Yearly need: 1,000,000, for a throwaway 178 mm tape reel. This is the label side, with the drum and arbor bore.

- Datum: axis and this part's tape face.
- Arbor: 12.8 to 13.5 mm hole; three keyways at 120°, 1.5 mm wide or more, to a 20.2 mm circle.
- Tape: 8 mm wide, 1.5 mm thick, wound on at least 50 mm diameter; started by hand, free at the end.
- Opposite flange: flat HIPS, 1.2 mm thick, 9 mm from the datum, joined for good. Radii: centre hole 11.2 mm; two opposite 55° openings to 25.5; two 1.5 mm high lips between them, 12.55 to 25.45, 1.15 from the openings; collar from 27.4. Windows in line with the openings.
- Show the tape from 35 to 75 mm radius; hold a flat 60 × 50 mm label.
- Loads: 0.27 N·m at one key; 3 N outward at the rim.
- Surface below 10^11 ohms.

The bore must be true over its whole length, so I put all of it in this moulding. Antistatic HIPS matches the opposite flange and lets me weld the two ultrasonically.

The 54 mm drum and four radial walls are 9 mm long and set the gap. The arbor sleeve runs 1.1 mm further as a 22.2 mm spigot that centres the other flange. Walls of about 0.8 to 1.5 mm, cored from behind, have 0.6° of draft; the bore runs from 13.0 to 13.22 mm. The hollows also receive the lips.

Ridges 0.4 mm high on the wall ends melt to make the weld. Two 3 mm drum slots open into the sectors and kink the tape's tail without a barb.

One window, 32.5 to 77 mm radius, faces a slot; beyond the hub the face is otherwise flat, with raised label lines. Gate stubs stand on a low ring beside the bore, no higher than those lines.

The part in CadQuery (millimetres):

```python
"""Front flange."""

import cadquery as cq
from math import radians, sin, sqrt, tan

REEL_D = 178
BORE_D = 13
KEYWAYS = 3
KEY_CIRCLE_D = 20.4  # 20.2 at least, plus the moulding's tolerance
KEY_MOUTH_W = 2
KEY_TIP_W = 1.7  # 1.5 at least, plus the moulding's tolerance
TAPE_GAP = 9
DRUM_D = 54  # 50 at least; the drum's end welds wider than a flange is thick
FLANGE_T = 1.2
RIM_BEVEL_W = 0.7
RIM_BEVEL_H = 0.2
LEAD_IN_W = 2  # guides the tape in between the rims
LEAD_IN_H = 0.5
PARTING_Z = LEAD_IN_H  # behind the rim's lead-in, where flash can't reach the tape
EDGE_DRAFT = 3  # on rims and openings
SLEEVE_D = 22.5
SECTORS = 2
SECTOR_D = 51
SECTOR_ANGLE = 55
TAPE_SLOT_W = 3
NOTCH_DEPTH = 1.3
WINDOW_FROM = 32.5
WINDOW_TO = 77
WINDOW_R = 5
WINDOW_BEVEL_ANGLE = 45
WINDOW_W = 25
WINDOW_RIM_R = 3.5
BOSS_H = 0.1
BOSS_RECESS_W = 2.4
BOSS_RECESS_TO = 10
GATE_R = 7.5
GATE_D = 1.3
GATE_STUB_H = 0.2
LABEL_LINE_YS = (16, -62)
LABEL_LINE_L = 37.5
LABEL_LINE_W = 0.6
LABEL_LINE_H = 0.3
DRAFT = 0.6
HUB_WALL = 1.1
KEY_RIB_W = 4.2
POCKET_R = 0.5
ROOT_R = 0.3
SPIGOT_D = 22.2
SPIGOT_L = 1.1  # the sleeve ends just under the rear face, clear of the welding horn
SPIGOT_LEAD_IN = 0.2
RIDGE_W = 0.6
RIDGE_H = 0.4
DRUM_SEAM_R = (DRUM_D + SECTOR_D) / 4
DRUM_SEAM_ANGLE = 170  # up to the tape slots, so that the tape can't bend the drum's ends in
JOINT_FROM = 12.5  # the radius at which wall seams and lips begin
WALL_SEAM_INSET = 0.65  # from the sector's edge: nearer the hollow, which takes the spare melt
HUB_END = -TAPE_GAP - SPIGOT_L


def drafted(points, z, angle):
    """The sharp-cornered outline drawn out from the parting to z; it widens at this angle."""
    growth = abs(z - PARTING_Z) * tan(radians(angle))
    return (
        cq.Workplane("XY", origin=(0, 0, z))
        .polyline(points).close()
        .offset2D(growth, "intersection")
        .extrude(PARTING_Z - z, taper=angle)
    )


def drafted_disc(radius, z, angle):
    """A disc drawn out from the parting to z; it widens at this angle, or narrows at a negative one."""
    height = abs(z - PARTING_Z)
    return cq.Workplane(obj=cq.Solid.makeCone(
        radius, radius + height * tan(radians(angle)), height,
        cq.Vector(0, 0, PARTING_Z), cq.Vector(0, 0, 1 if z > PARTING_Z else -1)))


def polar(part, count, start=0):
    """Evenly spaced copies about the reel's axis."""
    copies = [part.rotate((0, 0, 0), (0, 0, 1), start + i * 360 / count) for i in range(count)]
    joined = copies[0]
    for copy in copies[1:]:
        joined = joined.union(copy)
    return joined


def fan(angle, apex=0):
    """The corners of a wedge that opens outward along x, its tip at the radius apex."""
    reach = REEL_D / 2
    spread = reach * tan(radians(angle / 2))
    return [(apex, 0), (apex + reach, -spread), (apex + reach, spread)]


def block(x, length, width):
    """The corners of a rectangle centred on the x axis."""
    return [(x - length / 2, -width / 2), (x + length / 2, -width / 2),
            (x + length / 2, width / 2), (x - length / 2, width / 2)]


def arbor_hole(z, angle):
    """EIA-481 arbor bore with its tapered, round-ended keyways."""
    mouth = sqrt(BORE_D**2 - KEY_MOUTH_W**2) / 2
    tip = (KEY_CIRCLE_D - KEY_TIP_W) / 2
    slope = (KEY_MOUTH_W - KEY_TIP_W) / 2 / (tip - mouth)
    tip_r = KEY_TIP_W / 2
    end_r = tip_r + abs(z - PARTING_Z) * tan(radians(angle))
    # Round end: the outer half of a drafted disc
    keyway = (
        cq.Workplane("YZ", origin=(tip, 0, 0))
        .polyline([(0, PARTING_Z), (-tip_r, PARTING_Z), (-end_r, z), (0, z)])
        .close()
        .revolve(180, (0, 0), (0, 1))
    )
    # Flanks, from the round end into the bore
    length = tip - BORE_D / 4
    flanks = []
    for side in (1, -1):
        section = cq.Wire.makePolygon(
            [cq.Vector(tip, side * y, height) for y, height in
             [(-tip_r / 2, PARTING_Z), (tip_r, PARTING_Z), (end_r, z), (-tip_r / 2, z)]],
            close=True)
        flanks.append(cq.Workplane(obj=cq.Solid.extrudeLinear(
            section, [], cq.Vector(-length, side * slope * length, 0))))
    keyway = flanks[0].union(flanks[1]).union(keyway)
    return drafted_disc(BORE_D / 2, z, angle).union(polar(keyway, KEYWAYS))


def hub_openings(z, angle):
    """What goes right through the reel: sectors, notches at the tape slots, and the arbor hole."""
    sector = (
        drafted_disc(SECTOR_D / 2, z, angle)
        .cut(drafted_disc(SLEEVE_D / 2, z, -angle))
        .intersect(drafted(fan(SECTOR_ANGLE), z, angle))
        .union(drafted(block(SECTOR_D / 2, 2 * NOTCH_DEPTH, TAPE_SLOT_W), z, angle))
    )
    return polar(sector, SECTORS).union(arbor_hole(z, angle))


def hub_pocket(inner_r, outer_r, angle, wall):
    """A hollow on the -x side, between two radial lines at this angle and set in from them by the wall."""
    wedge = [(-x, -y) for x, y in fan(angle, wall / sin(radians(angle / 2)))]
    outline = (
        cq.Sketch()
        .circle(outer_r)
        .circle(inner_r, mode="s")
        .polygon(wedge + wedge[:1], mode="i")
        .vertices()
        .fillet(POCKET_R)
        .reset()
    )
    return (
        cq.Workplane("XY", origin=(0, 0, PARTING_Z))
        .placeSketch(outline)
        .extrude(HUB_END - PARTING_Z, taper=-DRAFT)
    )


def weld_ridges():
    """Energy directors for both halves of the drum and the four radial walls, standing on z = 0."""
    def section(x):
        return [(x - RIDGE_W / 2, 0), (x + RIDGE_W / 2, 0), (x, RIDGE_H)]

    drum = (
        cq.Workplane("XZ")
        .polyline(section(DRUM_SEAM_R)).close()
        .revolve(DRUM_SEAM_ANGLE, (0, 0), (0, 1))
        .rotate((0, 0, 0), (0, 0, 1), 90 - DRUM_SEAM_ANGLE / 2)
    )
    wall = (
        cq.Workplane("YZ", origin=(JOINT_FROM, 0, 0))
        .polyline(section(WALL_SEAM_INSET)).close()
        .extrude(DRUM_SEAM_R - RIDGE_W - JOINT_FROM)
        .rotate((0, 0, 0), (0, 0, 1), SECTOR_ANGLE / 2)
    )
    half = drum.union(wall).union(wall.mirror("YZ"))
    return half.union(half.mirror("XZ"))


def flange_disc():
    """A plain flange; the tape runs against its face at z = 0."""
    rim = REEL_D / 2
    bevel_z = FLANGE_T - RIM_BEVEL_H
    lean = (bevel_z - PARTING_Z) * tan(radians(EDGE_DRAFT))
    return (
        cq.Workplane("XZ")
        .polyline([(0, 0), (rim - LEAD_IN_W, 0), (rim, LEAD_IN_H), (rim - lean, bevel_z),
                   (rim - RIM_BEVEL_W, FLANGE_T), (0, FLANGE_T)])
        .close()
        .revolve(360, (0, 0), (0, 1))
    )


def hub():
    """Drum and radial walls, whose length is the tape gap, and the longer, cored arbor sleeve.

    The openings that go right through the reel are still to be cut.
    """
    boxes = hub_pocket(SLEEVE_D / 2, SECTOR_D / 2, 360 / SECTORS - SECTOR_ANGLE, HUB_WALL)
    sleeve_pockets = hub_pocket(BORE_D / 2 + HUB_WALL, SLEEVE_D / 2 - HUB_WALL, 360 / KEYWAYS, KEY_RIB_W / 2)
    tape_slot = drafted(block(DRUM_D / 2, DRUM_D - SECTOR_D, TAPE_SLOT_W), HUB_END, DRAFT)
    tip = SPIGOT_D / 2 - SPIGOT_L * tan(radians(DRAFT))
    # All but the spigot ends at the tape gap
    beyond_gap = (
        cq.Workplane("XZ")
        .polyline([(DRUM_D, -TAPE_GAP), (SPIGOT_D / 2, -TAPE_GAP), (tip, HUB_END + SPIGOT_LEAD_IN),
                   (tip - SPIGOT_LEAD_IN, HUB_END), (DRUM_D, HUB_END)])
        .close()
        .revolve(360, (0, 0), (0, 1))
    )
    return (
        drafted_disc(DRUM_D / 2, HUB_END, -DRAFT)
        .cut(polar(boxes, SECTORS, 90))
        .cut(polar(sleeve_pockets, KEYWAYS))
        .cut(polar(tape_slot, SECTORS))
        .cut(beyond_gap)
    )


window = (
    cq.Sketch()
    .push([((WINDOW_FROM + WINDOW_TO) / 2, 0)])
    .rect(WINDOW_TO - WINDOW_FROM, WINDOW_W)
    .reset()
    .vertices("<X")
    .fillet(WINDOW_R)
    .reset()
    .vertices(">X")
    .fillet(WINDOW_RIM_R)
    .reset()
)
parting = cq.Workplane("XY", origin=(0, 0, PARTING_Z))

# Window, bevelled on the outside
front = (
    flange_disc()
    .cut(parting.placeSketch(window).extrude(FLANGE_T - PARTING_Z, taper=-WINDOW_BEVEL_ANGLE))
    .cut(parting.placeSketch(window).extrude(-PARTING_Z, taper=-EDGE_DRAFT))
)

# Raised guide lines for the label
label_lines = (
    cq.Workplane("XY", origin=(0, 0, FLANGE_T))
    .pushPoints([(0, y) for y in LABEL_LINE_YS])
    .slot2D(LABEL_LINE_L, LABEL_LINE_W)
    .extrude(LABEL_LINE_H, taper=EDGE_DRAFT)
)

# Low ring round the bore, with three round-ended recesses
recess_from = BORE_D / 4  # inside the bore
boss = (
    cq.Workplane("XY", origin=(0, 0, FLANGE_T))
    .circle(SLEEVE_D / 2)
    .polarArray((recess_from + BOSS_RECESS_TO) / 2, 90, 360, KEYWAYS)
    .slot2D(BOSS_RECESS_TO - recess_from, BOSS_RECESS_W)
    .extrude(BOSS_H)
)

# The three broken-off gates stand on the ring, beside the bore and not in it:
# over the bore's wall, midway between the keyways
gates = (
    cq.Workplane("XY", origin=(0, 0, FLANGE_T + BOSS_H))
    .polarArray(GATE_R, 180 / KEYWAYS, 360, KEYWAYS)
    .circle(GATE_D / 2)
    .extrude(GATE_STUB_H)
)
front = front.union(label_lines).union(boss).union(gates)

# Hub
front = (
    front.union(hub())
    .cut(hub_openings(FLANGE_T + BOSS_H, EDGE_DRAFT))
    .cut(hub_openings(HUB_END, DRAFT))
)

# The pockets' floors are the faces at z = 0 that are walled in all round: those without a hole
front = (
    front.faces("|Z")
    .filter(lambda face: abs(face.Center().z) < 0.01 and not face.innerWires())
    .edges()
    .fillet(ROOT_R)
)

# Energy directors, as moulded: they melt away until the walls' ends seat
front = front.union(
    weld_ridges().rotate((0, 0, 0), (1, 0, 0), 180).translate((0, 0, -TAPE_GAP))
)

result = front
```
